A 0.31 litre vessel is evacuated once through this tube, which then becomes its permanent seal. Measure outward from the outer face of the fitting that holds it.

- The fitting has a 7.2 mm well, 8 mm deep, then a 6.4 mm bore down to -11.6 mm, where the tube is sealed in.
- The pump station grips quarter-inch tube, 6.35 mm, and needs about 60 mm of it beyond the final seal.
- After sealing, no more than 6 mm may stand out and no more than 10 mm across, so that a rubber cap fits over it.
- Helium leak below 1e-9 cm³/s, with no flame or filler at the final closure.
- Baked at 400 °C.

Clean, soft oxygen-free copper welds to itself under pressure, so the tube can be pinched shut cold, with no heat near the vacuum. It is sawn from 6.35 × 0.8 mm tube, about 60 mm longer than what finally stays.

The 4.75 mm bore, over some 77 mm, passes about 12.1 × 0.475³ / 7.7 = 0.17 l/s. That empties 0.31 litres in under a minute, and the bake sets the pumping time.

The straight part runs 11.6 mm inward, to the end of the fitting. Outside, the round tube flattens over 4 mm to an oval of 9.5 × 1.9 mm. The oval has the same girth as the tube, so the wall folds without stretching. The last millimetre is solid metal, thinning to a 0.4 mm edge where the tool parts it. The finished tip stands out 5 mm.

CAD program (FreeCAD, mm):

```python
"""Pump tube. Pinched shut in a cold weld after pumping."""

import FreeCAD as App
import Part
from FreeCAD import Vector

BOSS_H = 1.6
BOSS_SHANK_L = 10
TUBE_D, TUBE_WALL = 6.35, 0.8  # 1/4 in tube
PINCH_W, PINCH_T, PINCH_TAPER, PINCH_L, PINCH_EDGE = 9.5, 1.9, 4, 1, 0.4


def ring(outside, bore, height, z=0):
    base = Vector(0, 0, z)
    return Part.makeCylinder(outside / 2, height, base).cut(
        Part.makeCylinder(bore / 2, height, base)
    )


def circle(radius):
    return Part.Wire(Part.makeCircle(radius))


def ellipse(x_radius, y_radius, z):
    return Part.Wire(Part.Ellipse(Vector(0, 0, z), x_radius, y_radius).toShape())


def pinch():
    """The outside of the pump tube beyond the boss."""
    sections = [
        circle(TUBE_D / 2),
        ellipse(PINCH_W / 2, PINCH_T / 2, PINCH_TAPER),
        ellipse(PINCH_W / 2, PINCH_EDGE / 2, PINCH_TAPER + PINCH_L),
    ]
    return Part.makeLoft(sections, True, True)


bore, straight = TUBE_D - 2 * TUBE_WALL, BOSS_H + BOSS_SHANK_L
hollow = Part.makeLoft(
    [
        circle(bore / 2),
        ellipse(PINCH_W / 2 - TUBE_WALL, PINCH_T / 2 - TUBE_WALL, PINCH_TAPER),
    ],
    True,
)
tube = pinch().cut(hollow)
tube = tube.fuse(ring(TUBE_D, bore, straight, -straight)).removeSplitter()

result = tube
Part.show(result)
```
